This link guides the top of a toy robot's leg. Its lower end swings about a fixed rod, and its upper end is jointed to the leg.

Datum: rod axis, and the link's inner face, mm.
- Lower end: a moulded bearing bush is glued in. Its spigot is 4.4 across and 3 long, and its 10 flange lies against the inner face.
- Upper end: a barrel, 5 across and 6 long, 59 from the rod. It also holds the leg, 2.5 thick, under 9.5 heads.
- The tip of a switch blade stands 3.5 inside the inner face, about 50 from the rod. The link sweeps past it.
- Swing 14°, 90 times a minute, dry. About 6 N along the link if the leg jams.
- Visible, on a wooden toy.
- 40,000 a year, for either side.

A straight link loaded along its length needs little: 6 N on the 18.8 mm² beside the lower hole is 0.3 MPa. I cut it by laser from 2.5 mm plywood. With the leg that makes 5 of wood on the 6 barrel, so both stay free when the joint is screwed tight.

The bar is 12 wide so that the bush's 10 flange lies wholly on wood. That glued face keeps the link upright past the switch blade, so nothing is cut into that end except the 4.5 hole, which leaves 0.1 for glue round the spigot.

The upper end swells to a 14 round, leaving 4.4 of wood about its 5.2 hole. Both faces are flat and alike, so the same piece goes on the left or the right.

CAD program (build123d, mm):

```python
"""Rocker. The origin is on the pivot rod's axis, midway through the plywood, 1.25 from the inner face; the top joint lies on +x."""

from build123d import *

PLY = 2.5  # basswood model plywood
RUNNING_PLAY = 0.2  # on the diameter of a pin that turns in plywood
ROCKER_L = 59
LINK_W = 12
KNOB_D = 14
POST_D = 5
BUSH_SEAT_D = 4.5


def bar(start, end, width):
    """A round-ended bar between two centres."""
    return SlotCenterPoint((start + end) / 2, end, width, mode=Mode.PRIVATE)


top = Vector(ROCKER_L, 0)
with BuildPart() as rocker:
    with BuildSketch():
        add(bar(Vector(0, 0), top, LINK_W))
        with Locations(top):
            Circle(KNOB_D / 2)
            Circle((POST_D + RUNNING_PLAY) / 2, mode=Mode.SUBTRACT)
        Circle(BUSH_SEAT_D / 2, mode=Mode.SUBTRACT)
    extrude(amount=PLY / 2, both=True)

result = rocker.part
```
